Behind the spars, a drone's inner wing panel ends just ahead of its flap. The rear of the box must be closed there and must hold the flap's middle hinge. x is from the wing's root along the hinge, z from the hinge's axis.

- The skins' inner faces lie at z −8.5 and +2.0 at their rear edges, which are 3.4 mm ahead of the hinge. From there forward the lower one runs level and the upper one climbs at 11°.
- End ribs finish at x 14 and begin again at x 501.
- Two ribs, at x 170 and 380, butt against the front.
- Hinge lug at x 240: 3 mm thick, with a tab from z −6 to 0 that reaches 12 mm ahead of the hinge.
- If the servo stalls, the lug may see 91 N fore and aft.
- The same design must fit the left and right wings: 120 a year.

The web carries shear between the skins, bonds to both, and passes the lug's force into them. A plain strip of 3 mm plywood does this: it glues to skins and ribs of any wood, and the laser cuts the lug's seat in the right place.

It is 10.4 mm high, the space between the skins' rear edges less 0.05 mm of glue at each. Its top edge is cut square under the sloping upper skin, so that joint opens from 0.05 mm at the back to about 0.6 mm in front. Thin glue would leave it mostly empty, so the top edge is bonded with thickened epoxy, which fills 0.6 mm; a bead of it goes along the edge before the upper skin is laid on. The strip runs from x 15 to 500.5, just short of both end ribs, so that it drops in without trimming.

The lug's tab passes through a closed slot, 3.1 × 6.1 mm. About 2 mm of wood remains above and below it. The tab stands out more than 5 mm in front, where a fillet of glue can hold it against the 91 N. Both faces of the strip are alike, so the same piece, turned back to front, fits the other wing.

The model, in OpenSCAD:

```openscad
// Flap web. The rear web, which closes the skins and carries the flap's middle hinge lug; y = 0 is the middle of its thickness, 4.9 ahead of the hinge

$fn = 96;

BOND = 0.05;
THIN_PLY = 3;
HINGE_Z = 10;
WALL = 1.5;
REAR_Z = 12.0288;  // inside of the upper skin at its rear edge, at the web's lower end
INNER = [0, 515];
PLUG = 14;  // how far the end ribs reach into the skins
LUG_THICK = 3;
LUG_TAB = [-12, -6];
LUGS = [240];

x0 = PLUG + 1;
x1 = INNER[1] - PLUG - 0.5;
bottom = WALL + BOND - HINGE_Z;
top = REAR_Z - BOND - HINGE_Z;

module web() {
    rotate([90, 0, 0])
        linear_extrude(height = THIN_PLY, center = true)
            difference() {
                translate([x0, bottom])
                    square([x1 - x0, top - bottom]);  // its top edge is square under the sloping skin: bond it with thickened epoxy that fills 0.6
                for (x = LUGS)
                    translate([x, LUG_TAB[1] / 2])
                        square([LUG_THICK + 2 * BOND, -LUG_TAB[1] + 2 * BOND], center = true);
            }
}

web();
```
